To change a robot's track, a steel sleeve slides along a painted steel bar. This part lies between the two. Lengths run from the point midway between the sleeve's two pins.

- Bar: 50.8 wide, 76.2 high. Sleeve inside: 53.9 × 79.3, corner radius 4.8, running from -40 to +88.8.
- 12 mm pins cross at ±25.4 through 12.5 mm holes, 39.6 above the sleeve's inner floor and 38.1 above the bar's underside. They must go in whether the sleeve is pushed up from below or hangs on the bar.
- M10 bolts come down through the sleeve's roof at ±25.4 and must press on the bar itself.
- The sleeve's floor has an 8 mm hole at 0, free for use.
- About 1 kN sideways or upright, outdoors, without grease.
- It stays with the sleeve and can be replaced. 50 a year.

Fifty a year won't pay for a mould, so the liner is printed in PA12, which slides on paint without grease. It is a rectangular tube, 128.8 mm long like the sleeve.

The gap is 1.55 mm a side. A wall of 1.3 mm leaves the bar 0.5 mm of play in all. The bar's holes then lie 0.2 mm low when it rests on the liner's floor and 0.3 mm high when it touches the roof. Pins of 12 mm in 12.5 mm holes forgive 0.5 mm, so they go in both ways.

A 12 mm slit along the top lets the M10 bolts reach the bar, and lets the liner close up a little as it is pushed in. A tapered pip, 0.7 mm high, then snaps into the floor's 8 mm hole. Once the bar is in, the pip can't lift out. The pins pass through 14 mm holes, so they never load the nylon.

CAD program (CadQuery, mm):

```python
"""Top liner."""

import cadquery as cq

RAIL_Y = 696
PITCH = 50.8  # of the pin holes: one step of the track
TUBE = 50.8
BAR_H = 76.2
SLEEVE_W, SLEEVE_WALL = 63.5, 4.8
SLEEVE_L = 80
SLEEVE_PLAY = (SLEEVE_W - TUBE) / 2 - SLEEVE_WALL  # on each side
LINER_T, LINER_SLIT, LINER_PIP, PIP_HOLE = 1.3, 12, 0.7, 8  # leaves the bars 0.5 of play in their sleeves
SLEEVE_LIFT = SLEEVE_PLAY - LINER_T  # of a lined sleeve's axis above its bar's
PIN_D = 12
PIN_SPOTS = (-PITCH / 2, PITCH / 2)
PLATE_T = 6
POST_Y = RAIL_Y + TUBE + PLATE_T
TOP_SLEEVE_END = POST_Y - RAIL_Y + 32


def rounded_bar(w, h, corner, y0, y1, lift=0):
    """A bar along y, from y0 to y1, with rounded long edges."""
    return (
        cq.Workplane("XZ", origin=(0, y1, lift))
        .rect(w, h)
        .extrude(y1 - y0)
        .edges("|Y")
        .fillet(corner)
    )


end = TOP_SLEEVE_END
w, h = TUBE + 2 * SLEEVE_PLAY, BAR_H + 2 * SLEEVE_PLAY

liner = rounded_bar(w, h, SLEEVE_WALL, -SLEEVE_L / 2, end, SLEEVE_LIFT).cut(
    rounded_bar(w - 2 * LINER_T, h - 2 * LINER_T, SLEEVE_WALL - LINER_T, -SLEEVE_L / 2, end, SLEEVE_LIFT)
)

slit = cq.Workplane("XY", origin=(0, -SLEEVE_L / 2, 0)).box(
    LINER_SLIT, SLEEVE_L / 2 + end, BAR_H, centered=(True, False, False)
)
pins = (
    cq.Workplane("YZ")
    .pushPoints([(y, 0) for y in PIN_SPOTS])
    .circle((PIN_D + 2) / 2)
    .extrude(SLEEVE_W / 2, both=True)
)
pip = cq.Solid.makeCone(
    PIP_HOLE / 2 - 0.1,
    PIP_HOLE / 2 - 0.1 - LINER_PIP,
    LINER_PIP,
    pnt=cq.Vector(0, 0, -BAR_H / 2 - LINER_T),
    dir=cq.Vector(0, 0, -1),
)

result = liner.cut(slit).cut(pins).union(cq.Workplane(obj=pip))
```
